Left side of a shallow wooden drawer; 10,000 a year.

Use the drawer's face and lower edge as datums. The front is 18 mm thick and cut away behind at its end, leaving a 6 mm lip with a space 8 mm wide for this side. The drawer's floor is 4 mm thick, with its underside at 8 mm, and must slide in from behind. The back is 15 mm thick and ends at 262 mm. Closing blocks wait at 272 mm, and this side must reach them.

The lower edge slides on a runner. The room above that runner is 116.5 mm high, and the wood may swell by 1.25 % across its grain. The outer face is guided by the frame and can be seen through it.

The side carries 20 N of weight and passes on half of a 100 N tug on the handle.

Swelling sets the height. A pine side of 114 mm grows by 1.4 mm and has 2.5 mm to spare. Its length runs from the front's lip at 6 mm to the closing blocks at 272 mm, so 266 mm. The 8 mm thickness fills the space in the front.

Inside, a groove 4.4 mm high and 4 mm deep holds the floor. It goes half way through the wood and is open at both ends, so the floor can slide in from behind. An upright housing, also 4 mm deep and 15.4 mm wide, takes the back. Both are straight cuts for a CNC router.

Glue holds the joints, helped by three brads at the front and three at the back. They go in from the outer face, so they lie across the handle's pull and can't be drawn out by it. Their 1 mm pilot holes keep the thin wood from splitting.

CAD program (CadQuery, mm):

```python
"""Low left side."""

import cadquery as cq

DEPTH = 280
RAIL_H = 18
RAIL_R = 1
LEVELS = (55, 297, 432, 567)  # undersides of the rails
STOP_T = 8
NAIL_PILOT = 1
BRAD_MARGIN = 25
TOP_GAP = 3
FRONT_T = 18
WALL, BACK_T, REBATE, PLY_T = 8, 15, 12, 4
FIT, GROOVE_DEPTH, GROOVE_Z = 0.4, 4, 8
TAIL = 10
DRAWER_L = DEPTH - STOP_T
SHALLOW_H = LEVELS[2] - LEVELS[1] - RAIL_H - TOP_GAP
LIP = FRONT_T - REBATE
BACK_Y = DRAWER_L - TAIL - BACK_T / 2
ON_BASE = (True, True, False)


def strip(length, width, height, radius=RAIL_R):
    """Planed stock along x with eased edges, centred on the origin."""
    return cq.Workplane("XY").box(length, width, height).edges("|X").fillet(radius)


def corner_brads(height):
    """Places (y, z) of the brads in a drawer's side: into the front's rebate, and into the back."""
    return [(y, z) for y in (LIP + REBATE / 2, DRAWER_L - TAIL - BACK_T / 3) for z in (BRAD_MARGIN, height / 2, height - BRAD_MARGIN)]


height = SHALLOW_H
hand = 1

groove = (
    cq.Workplane("XY")
    .box(GROOVE_DEPTH, DRAWER_L, PLY_T + FIT, centered=ON_BASE)
    .translate((hand * (WALL - GROOVE_DEPTH / 2), DRAWER_L / 2, GROOVE_Z))
)
housing = (
    cq.Workplane("XY")
    .box(GROOVE_DEPTH, BACK_T + FIT, height, centered=ON_BASE)
    .translate((hand * (WALL - GROOVE_DEPTH / 2), BACK_Y, 0))
)
brads = (
    cq.Workplane("YZ")
    .pushPoints(corner_brads(height))
    .circle(NAIL_PILOT / 2)
    .extrude(2 * WALL, both=True)
)

result = (
    strip(DRAWER_L - LIP, WALL, height)
    .rotate((0, 0, 0), (0, 0, 1), 90)
    .translate((hand * WALL / 2, (LIP + DRAWER_L) / 2, height / 2))
    .cut(groove)
    .cut(housing)
    .cut(brads)
)
```
